Datum: the lower end of the lower guide; heights along the bolt's line.

- Holds a 70 g lantern door shut, and is lifted by one finger to free it.
- Slides in two guides on the door, each 13 mm long with a 1.6 mm bore, at 0 to 13 mm and 31.5 to 44.5 mm. They are closed round the part after it is laid in.
- Shut, it stands at least 6 mm in a keeper with a 2.6 mm bore, whose top is at -1.5 mm. Lifted, it must clear the keeper.
- It must not slide by itself in a 5 g knock, nor come out of the guides. Wanted finger force: under 2 N.
- It rubs in use, so its finish must not flake.
- 20,000 a year.

One piece of 1.2 mm wire makes bolt, handle and spring. Between the guides it bends out into a U loop. The loop takes 7.3 mm of the 18.5 mm gap and leaves 11.2 mm of travel. Shut, the lower leg is 7.6 mm deep in the keeper; lifted, it clears it by 3.5 mm. The loop passes neither guide, so the bolt stays on the door.

The legs are formed 3 degrees further than they can sit, so they press in the bores. I estimate 52 Nmm: 4 N at each end of each guide, and about 4 N of drag. That misses the 2 N wish, but a 5 g knock moves the 0.6 g wire with only 0.03 N.

The bending stress is 52 / 0.17 = 306 MPa, beyond mild steel's yield, hence spring steel. The loop's inside radius is 1.8 mm. Copper plating replaces paint, and 0.3 mm chamfers lead the tip in.

CAD program (FreeCAD, mm):

```python
"""Bolt, shut. X runs up its line from the middle of the loop, 16.7 mm above the datum; GUIDES_AT gives the guides' middles, counted from 38.5 mm below the datum."""

from math import atan, cos, pi, sin, sqrt, tan
import FreeCAD as App
import Part
from FreeCAD import Vector

BOLT_D = 1.2
BOLT_CHAMFER = 0.3
WIRE_PLAY = 0.4
GUIDE_L, GUIDES_AT = 13, (45, 76.5)
LOOP_R, LOOP_REACH, BOLT_LOW, BOLT_HIGH = 2.4, 8.4, 25.8, 28
LOOP_SINK = sqrt((LOOP_R - BOLT_D / 2) ** 2 - (LOOP_R - BOLT_D / 2 - WIRE_PLAY) ** 2)
BOLT_AT = GUIDES_AT[0] + GUIDE_L / 2 - LOOP_SINK + 2 * LOOP_R


def round_wire(path, d):
    """Wire along a path."""
    line = path.Edges[0]
    start = line.valueAt(line.FirstParameter)
    profile = Part.Wire(Part.makeCircle(d / 2, start, line.tangentAt(line.FirstParameter)))
    return path.makePipeShell([profile], True, False)


def bolt_line():
    """The bolt's wire as it sits: each leg lies slantwise in its guide, and presses on it at both ends."""
    slant = WIRE_PLAY / GUIDE_L
    low = [Vector(x, slant * (BOLT_AT + x - GUIDES_AT[0]), 0) for x in (-BOLT_LOW, -LOOP_R)]
    high = [Vector(x, slant * (GUIDES_AT[1] - BOLT_AT - x), 0) for x in (LOOP_R, BOLT_HIGH)]
    angle = atan(slant)
    half = (pi / 2 + angle) / 2
    bend = LOOP_R * tan(half)  # from a corner to the ends of its bend
    dx, dy = bend * cos(angle), bend * sin(angle)
    mid_x, mid_y = LOOP_R * (1 - cos(half)), bend - LOOP_R * sin(half)
    loop_y = LOOP_R - LOOP_REACH

    low_bend = [low[1] - Vector(dx, dy, 0), low[1] - Vector(mid_x, mid_y, 0), low[1] - Vector(0, bend, 0)]
    loop = [Vector(-LOOP_R, loop_y, 0), Vector(0, -LOOP_REACH, 0), Vector(LOOP_R, loop_y, 0)]
    high_bend = [high[0] - Vector(0, bend, 0), high[0] + Vector(mid_x, -mid_y, 0), high[0] + Vector(dx, -dy, 0)]
    curves = [
        Part.LineSegment(low[0], low_bend[0]),
        Part.Arc(*low_bend),
        Part.LineSegment(low_bend[2], loop[0]),
        Part.Arc(*loop),
        Part.LineSegment(loop[2], high_bend[0]),
        Part.Arc(*high_bend),
        Part.LineSegment(high_bend[2], high[1]),
    ]
    return Part.Wire([c.toShape() for c in curves])


bolt = round_wire(bolt_line(), BOLT_D)
end_edges = [e for f in bolt.Faces if isinstance(f.Surface, Part.Plane) for e in f.Edges]
bolt = bolt.makeChamfer(BOLT_CHAMFER, end_edges)

result = bolt
Part.show(result)
```
